The fixed half of a hand-operated drain cock screws into the bottom of an air filter's bowl and gives the moving screw its thread, its seal bore and its seat. With the bowl's outer face as datum, the bowl is 8 mm thick and tapped G 1/8, with a 10.4 mm seat for an 8 × 1.5 mm O-ring at its mouth; the drain screw has an M6 × 1 shank put in from the bowl's side, a 45° conical head 7.8 mm across that shuts 9 mm inside the datum, and a 4.5 × 1 mm O-ring that travels 4 mm inward from 3 to 4.5 mm inside it. The screw's wing must stop 4.5 mm outside the datum, and its tabs turn round the body 9.3 mm from the axis; water and oil act at up to 25 bar, 37.5 bar at proof, and 3,000 are needed a year.

Everything here is round except the spanner flats, and it stands in water, so I turn it from free-cutting brass C360.

The seat is the 6.8 mm edge at the inner end. The screw's 45° cone meets it in a narrow line, which seals with little force. Behind it a smooth 6.1 mm bore lets the 6 mm shank through from inside and squeezes the small O-ring by 20%. The bore runs to 1 mm from the bowl's outer face, so the ring stays in it over the whole 4 mm stroke and keeps water off the thread. The last 5.5 mm is threaded M6.

The outer O-ring lies in the relief behind the G 1/8 thread. The wall there is 0.95 mm. Proof pushes with 3.75 × π/4 × 10.4² = 319 N, or 15 MPa on 21 mm².

A 12 mm hexagon on a 14 mm collar takes the spanner and stays 2 mm inside the turning tabs.

CAD program (build123d, mm):

```python
"""Drain body. Drawn thread down; it is fitted thread up."""

from collections import namedtuple
from math import floor, radians, tan
from build123d import *

SQUEEZE = 0.2


class Ring(namedtuple("Ring", "bore cord squeeze", defaults=[SQUEEZE])):
    """An O-ring and the room that it takes."""
    gland = property(lambda s: s.bore + 2 * (1 - s.squeeze) * s.cord)
    width = property(lambda s: 1.5 * s.cord)
    lead = property(lambda s: 0.4 * s.cord)


class Thread(namedtuple("Thread", "d pitch length ring", defaults=[None])):
    """A screwed joint, measured from its shoulder; its O-ring lies in the relief of the male thread."""
    core = property(lambda s: floor(10 * (s.d - s.pitch) + 0.01) / 10)
    relief = property(lambda s: s.ring.width if s.ring else round(1.6 * s.pitch, 1))
    root = property(lambda s: s.ring.bore if s.ring else round(s.d - 1.5 * s.pitch, 1))
    tapped = property(lambda s: s.length + s.pitch / 2)
    depth = property(lambda s: s.length + 2 * s.pitch)


DRAFT = 0.75
DRAIN_PORT = Thread(9.73, 0.907, 9, Ring(8, 1.5))  # ISO 228 G 1/8
DRAIN_THREAD = Thread(6, 1, 5.5)
DRAIN_AF = 12
DRAIN_HEX_H = 4.5
DRAIN_COLLAR_D = 14
DRAIN_COLLAR_T = 1
DRAIN_SEAT_D = 6.8
DRAIN_RING = Ring(4.5, 1)


def lean(height, angle=DRAFT):
    return abs(height) * tan(radians(angle))


def turned(*points):
    """A solid about z from its half section (r, z); a third number rounds that corner."""
    with BuildPart() as solid:
        with BuildSketch(Plane.XZ) as half:
            with BuildLine():
                Polyline(*[p[:2] for p in points], close=True)
            make_face()
            for r, z, radius in (p for p in points if len(p) == 3):
                fillet(half.vertices().sort_by_distance((r, z, 0))[0], radius)
        revolve(axis=Axis.Z)
    return solid.part


def cored(outline):
    """The solid between an outline and the axis."""
    return turned((0, outline[0][1]), *outline, (0, outline[-1][1]))


def groove(root, z, width):
    return turned((root / 2, z), (root / 2 + 6, z), (root / 2 + 6, z + width), (root / 2, z + width))


def stud(thread, z=0):
    """The outline of a male thread, from its tip up to a shoulder at z."""
    r, lead = thread.d / 2, 0.7 * thread.pitch
    return [(r - lead, z - thread.length), (r, z - thread.length + 1.2 * thread.pitch), (r, z)]


def relief(thread, z=0):
    return groove(thread.root, z - thread.relief, thread.relief)


def mouth(thread):
    """The outline of the chamfer, and of the O-ring's seat, in front of a female thread."""
    if not thread.ring:
        return [(thread.d / 2 + 0.3, 0), (thread.d / 2, -0.3)]
    r = thread.ring.gland / 2
    return [(r + lean(thread.ring.lead, 30), 0), (r, -thread.ring.lead), (r, -thread.ring.width), (thread.d / 2, -thread.ring.width)]


def socket(thread, depth=None):
    """The room of a female thread below z = 0: tapped through to depth, or blind with a run-out."""
    if depth:
        return cored([*mouth(thread), (thread.d / 2, -depth)])
    return cored([*mouth(thread), (thread.d / 2, -thread.tapped), (thread.core / 2, -thread.tapped), (thread.core / 2, -thread.depth)])


DRAIN_SEAT_Z, DRAIN_THREAD_Z = -DRAIN_PORT.length, DRAIN_HEX_H - DRAIN_THREAD.length
DRAIN_BODY = [*stud(DRAIN_PORT), (DRAIN_COLLAR_D / 2, 0), (DRAIN_COLLAR_D / 2, DRAIN_HEX_H - 0.6), (DRAIN_AF / 2 - 0.1, DRAIN_HEX_H)]
DRAIN_SEAT = [(DRAIN_SEAT_D / 2, DRAIN_SEAT_Z), (DRAIN_RING.gland / 2, DRAIN_SEAT_Z + 0.6), (DRAIN_RING.gland / 2, DRAIN_THREAD_Z)]

with BuildPart() as body:
    add(cored(DRAIN_BODY))
    with BuildSketch(Plane.XY.offset(DRAIN_COLLAR_T)):
        Circle(DRAIN_COLLAR_D)
        RegularPolygon(DRAIN_AF / 2, 6, major_radius=False, mode=Mode.SUBTRACT)
    extrude(amount=DRAIN_HEX_H, mode=Mode.SUBTRACT)
    add([relief(DRAIN_PORT), cored(DRAIN_SEAT), Pos(0, 0, DRAIN_HEX_H) * socket(DRAIN_THREAD, DRAIN_THREAD.length)], mode=Mode.SUBTRACT)

result = body.part
```
